A toy camera drone needs a rear upper shell to close its body between the rear hinges and finish its looks. Take x from the centreline, y toward the tail and z from the ground. The shell stands on the lower body's rim at z = 29, which is 73.7 mm wide from y = 44 and closes round the tail at y = 77. In front it surrounds a rounded dome, about 60 mm wide at y = 44 and ending at y = 67.

Two screw sleeves come up from below at (±30.3, 60.6). Their joint face is at z = 36, in a nest 4 mm wide and 0.9 mm deep. At the same y a web 1.3 mm thick, part of each hinge cover, passes in through the side up to z = 36.5. Rotor blades sweep the outer rear corners at about z = 50, within 77.5 mm of axes at (±105, 93). It carries no arm loads. Volume is 100,000 a year.

Since the shell only covers, it can be thin: 0.98 mm of ABS, moulded, with the rim 15% thicker. It is sprayed silver outside.

The skin is sculpted in one sweep from two fins, just under 50 mm high behind y = 44, down to the tail, so it has fallen below the blades where they pass over its corners. The dome's own shape, grown by 0.3 mm, is cut out of it. The gap therefore stays even without hand fitting, and the core of the mould can form that opening too.

Two bosses hang from the skin to z = 36 and nest in the body's sleeves, which locates the shell before the screws go in from below. No screw shows on top. A slot 1.8 mm wide in each side, open at the rim, lets the shell drop over the hinge covers' webs with 0.25 mm each side.

The model, in CadQuery:

```python
"""Tail shell."""

import math
import cadquery as cq

DRAFT, CORE_DRAFT = 1, 0.6
SEAM = 29                      # the shell stands on the body's rim at this height
SHELL, RIM = 0.98, 1.15        # wall of the sculpted shells; a shell's rim is so many times as thick
COVER_WALL = 1.05              # a hinge cover's web ends this far below the cover's top
SEAM_GAP = 0.15
PILOT = 1.3
BOSS = 3.8
HALF_WIDTH = 36.85
SHOULDER_Y = 44
HULL = [(-83.6, 27.5, (1, 27.4), (2, 27.3), (3, 27.2), (3.7, 27), (4.3, 26.8), (4.8, 26.5), 5),
        (-83.1, 32.5, (2, 32.5), (4, 32.2), (6, 32), (8, 31.5), (9.5, 31), (10.7, 29.5), 11),
        (-80.5, 36, (3, 36), (7, 35.5), (10, 35), (13, 34.5), (16, 33.5), (17.7, 31.5), 18),
        (-76, 38.5, (4, 38.5), (9, 37.5), (14, 37), (18, 36.5), (22, 36), (24.7, 33), 25),
        (-70.5, 41, (5, 40.5), (11, 39.5), (18, 39), (23, 38.5), (28, 38), (31.6, 35), 32),
        (-66, 46, (5, 45.5), (12, 43), (20, 42), (26, 40.5), (32, 40.5), (36.6, 39), 37),
        (-60, 50.5, (5, 50), (12, 46.5), (21, 46), (27, 43.5), (33, 45), (36.5, 42), 36.9),
        (-50, 55, (5, 54.5), (12, 48), (24, 50.5), (27, 42.5), (34, 51.5), (36.5, 47), 36.9),
        (-40, 58, (5, 58), (11, 50), (24, 54), (28, 43), (34, 52), (36.5, 48), 36.9),
        (-32, 59.5, (5, 59.5), (10, 51), (25, 55), (28, 44), (34, 46), (36.5, 42), 36.9),
        (-24, 61, (5, 61), (10, 52.5), (25, 53), (27.5, 45), (29, 39), (29.7, 34), 30),
        (-15, 62.5, (5, 62.5), (10, 55), (19, 52), (22, 46), (23.7, 40), (24.3, 34), 24.6),
        (-4, 63.5, (5, 63.5), (10, 58), (17, 53), (21, 47), (23, 41), (23.7, 34), 24),
        (10, 64, (5, 64), (11, 60.5), (17, 54), (21, 47), (23, 41), (23.9, 34), 24.3),
        (22, 64, (5, 64), (12, 61), (18, 54), (22, 47), (25, 40), (26.5, 34), 27),
        (33, 63, (6, 63), (13, 60), (18, 53.5), (23, 46), (27, 39), (29.6, 33), 30.2),
        (44, 59.5, (6, 59.5), (13, 57), (18, 50.5), (23, 43.5), (27, 37), (29.6, 32), 30.2),
        (54, 54, (5, 54), (11, 52), (16, 47), (20, 41), (24, 36), (26, 31), 26.5),
        (62, 46, (3, 46), (7, 44.5), (11, 42), (14, 38), (17, 34), (18.6, 30), 19),
        (66, 36, (2, 36), (4, 35.5), (6, 34), (8, 32.5), (10, 30.5), (11.6, 28), 12),
        (67, 27.5, (1, 27.4), (2, 27.3), (3, 27.2), (3.7, 27), (4.3, 26.8), (4.8, 26.5), 5)]
TAIL = [(42, 31, (8, 31), (20, 31), (28, 30), (29, 47), (34, 50), (36.2, 48), 36.9),
        (50, 44, (8, 44), (18, 43), (26, 40), (30, 47), (34, 49), (36.2, 46.5), 36.9),
        (57, 51, (8, 50), (16, 47), (25, 44.5), (30, 45.5), (34, 47), (36.2, 45), 36.9),
        (65, 46, (8, 45), (16, 42.5), (24, 41), (30, 41), (34, 41.5), (36.3, 40), 36.9),
        (69, 42, (7, 41.5), (14, 40), (21, 38.5), (26, 37.5), (30, 36.5), (32.7, 34), 33),
        (74, 37, (4, 37), (9, 36), (13, 35), (17, 34), (20, 33), (21.7, 31), 22),
        (76.5, 32, (2, 32), (4, 31.7), (6, 31.4), (8, 31), (9.5, 30.5), (10.7, 29), 11),
        (77, 27.5, (1, 27.4), (2, 27.3), (3, 27.2), (3.7, 27), (4.3, 26.8), (4.8, 26.5), 5)]
TIE_X = 30.3
TIE_Y = 60.6
TIE_T = 1.3
JOINT_Z = 36
COVER_TOP = 37.5


def sin(degrees):
    return math.sin(math.radians(degrees))


def halved(rows):
    """Twice as many rows of control points for the same cubic spline."""
    out = [rows[0]]
    for a, b, c in zip(rows, rows[1:], [*rows[2:], None]):
        out += [[(p + q) * 0.5 for p, q in zip(a, b)],
                [(p + q * 6 + r) * 0.125 for p, q, r in zip(a, b, c)] if c else b]
    return out


def section(poles):
    """A uniform cubic B-spline with these control points, closed by a straight line."""
    def near_end(a, b, c):
        return a * (1 / 4) + b * (7 / 12) + c * (1 / 6)

    points = [poles[0],
              near_end(*poles[1:4]),
              *((p + q * 4 + r) * (1 / 6) for p, q, r in zip(poles[2:-2], poles[3:-2], poles[4:-2])),
              near_end(*poles[-2:-5:-1]),
              poles[-1]]
    curve = cq.Edge.makeSpline(
        points,
        tangents=[(poles[1] - poles[0]) * 3, (poles[-1] - poles[-2]) * 3],
        parameters=[float(i) for i in range(len(points))],
        scale=False,
    )
    return cq.Wire.assembleEdges([curve, cq.Edge.makeLine(poles[-1], poles[0])])


def skin(table, sunk=0):
    """The solid under a sculpted skin, or under one that lies so far inside it. It runs on below the seam."""
    rows = [[cq.Vector(0, y, crown), *(cq.Vector(x, y, z) for x, z in between), cq.Vector(half, y, SEAM - 3)]
            for y, crown, *between, half in table]
    rows = [[*(cq.Vector(-p.x, p.y, p.z) for p in row[:0:-1]), *row] for row in rows]
    columns = halved([list(column) for column in zip(*rows)])
    net = halved(halved([list(row) for row in zip(*columns)]))[::2]
    last_row, last = len(net) - 1, len(net[0]) - 1

    def inside(i, j):
        lengthwise = net[min(i + 1, last_row)][j] - net[max(i - 1, 0)][j]
        crosswise = net[i][min(j + 1, last)] - net[i][max(j - 1, 0)]
        depth = sunk * (RIM if sunk > 0 and min(j, last - j) < 3 else 1)
        p = net[i][j] - crosswise.cross(lengthwise).normalized() * depth
        y = net[i][j].y + (sunk if i == 0 else -sunk) if i in (0, last_row) else p.y
        z = SEAM - 3 - 1.5 * sunk if j in (0, last) else p.z
        return cq.Vector(p.x, y, z)

    sections = [[inside(i, j) for j in range(last + 1)] for i in range(last_row + 1)]
    return cq.Workplane(obj=cq.Solid.makeLoft([section(s) for s in sections]))


def behind_fins(sunk=0):
    front = SHOULDER_Y + sunk
    return (
        cq.Workplane("YZ", origin=(-60, 0, 0))
        .polyline([(front, SEAM - 6), (90, SEAM - 6), (90, 70), (front + 47 * sin(DRAFT), 70)])
        .close()
        .extrude(120)
    )


def hanging_boss(x, y, z, high):
    """A boss that ends at z, with its pilot hole."""
    tip, hole, lead = (BOSS - 0.2) / 2, (PILOT + 0.04) / 2, 0.2
    narrowing = high * sin(CORE_DRAFT)
    return (
        cq.Workplane("XZ", origin=(x, y, z))
        .polyline([(hole + lead, 0), (tip, 0), (tip + narrowing, high), (hole - narrowing, high), (hole, lead)])
        .close()
        .revolve(360, (0, 0, 0), (0, 1, 0))
    )


above_seam = cq.Workplane("XY", origin=(0, 0, SEAM)).box(200, 200, 100 - SEAM, centered=(True, True, False))
tail_form = skin(TAIL).intersect(behind_fins()).intersect(above_seam)

boss = hanging_boss(TIE_X, TIE_Y, JOINT_Z, 20)
tail_room = skin(TAIL, SHELL).intersect(behind_fins(SHELL * RIM)).cut(boss).cut(boss.mirror("YZ"))

# Lets a hinge cover's web through the shell.
tie_slot = (
    cq.Workplane("XY", origin=(HALF_WIDTH - 0.5, TIE_Y, SEAM - 1))
    .rect(5, TIE_T + 0.5)
    .extrude(COVER_TOP - COVER_WALL + SEAM_GAP - (SEAM - 1), taper=0.6)
)

result = (
    tail_form
    .cut(tail_room)
    .cut(skin(HULL, -2 * SEAM_GAP))
    .cut(tie_slot)
    .cut(tie_slot.mirror("YZ"))
)
```
